We want a hard-wearing facing round the screen of a street kiosk. Hands, keys and cleaning agents reach it all day; it carries no load.

It lies on a flat painted panel. Take x from the panel's inner bay wall and z from the floor. You have x = 0 to 550 and z = 1,070 to 1,730.

- A screen hood 348 x 270 mm stands out of the panel by up to 50 mm. It leans 10°, top forward, and its axis meets the panel at x = 293, z = 1,398.
- A ticket nose fills x = 388 to 478, z = 1,208 to 1,222.
- A camera looks out at x = 238, z = 1,570, through a 16 mm hole.
- The panel has 4.5 mm holes at x = 48 and 502, z = 1,158, 1,397 and 1,636, and at z = 1,685, x = 95, 246 and 455. Nuts can be reached behind it.

No fixings may show. Yearly need: 20.

Paint would wear through here, so the plate is bare stainless 304, passivated. It has no load and lies flat on the panel, so 1.5 mm is enough. It is laser-cut, 506 x 573 mm with 12 mm corners, and needs no bend.

Nine M4 x 10 stainless studs, welded to the back by capacitor discharge ahead of passivating and nutted behind the panel, keep the face whole. Pressed studs would need nine holes through the plate, and their flush heads would show as discs in the bare steel. The welded studs have 5.5 mm flanges, which would hold the plate off the panel at its 4.5 mm holes. The panel's designer is therefore asked to open all nine to 6.5 mm; washers under the nuts span them. The studs stand 10 mm out of the back, and come free within the 12 mm below.

The hood's opening is the awkward one. The plate must come straight off until the studs are free, and only then can it follow the leaning hood. The opening is therefore 354 x 283 mm. It keeps 3 mm of air even when the plate is drawn 12 mm forward.

The ticket slot has 1 mm all round the nose, and the camera hole matches the panel's 16 mm.

The part in CadQuery (millimetres):

```python
"""Console plate."""

import math
import cadquery as cq

SHEET = 2
THIN = 1.5
TICKET_X, TICKET_Z = (388, 478), (1208, 1222)
CONSOLE_X, CONSOLE_Z = (22, 528), (1135, 1708)
CLIP_X = 238
CLIP_Z = 1570
SCREEN_LEAN = 10
SCREEN = cq.Vector(293, -46, 1406)
SCREEN_W = 348
HOOD_W = SCREEN_W
HOOD_H = 270


def about(middle, size):
    return (middle - size / 2, middle + size / 2)


def inset(limits, by):
    return (limits[0] + by, limits[1] - by)


def window(x, z, radius=2):
    """A rounded rectangle through the sheet."""
    return (
        cq.Workplane("XZ")
        .center(sum(x) / 2, sum(z) / 2)
        .rect(x[1] - x[0], z[1] - z[0])
        .extrude(-THIN)
        .edges("|Y")
        .fillet(radius)
    )


def hood_opening(y0, y1, gap):
    """x and z limits of an upright opening that the leaning hood passes between y0 and y1."""
    lean = math.radians(SCREEN_LEAN)
    rise = HOOD_H / 2 / math.cos(lean) + gap
    middle = [SCREEN.z - (y - SCREEN.y) * math.tan(lean) for y in (y1, y0)]
    return about(SCREEN.x, HOOD_W + 2 * gap), (middle[0] - rise, middle[1] + rise)


def console_openings(plate, gap):
    clip = cq.Workplane("XZ").center(CLIP_X, CLIP_Z).circle(16 / 2).extrude(-THIN)
    return (
        plate
        .cut(window(*hood_opening(-SHEET, THIN + 4 * gap, gap), 1))
        .cut(window(inset(TICKET_X, -1), inset(TICKET_Z, -1)))
        .cut(clip)
    )


plate = window(CONSOLE_X, CONSOLE_Z, 12)
result = console_openings(plate, 3)
```
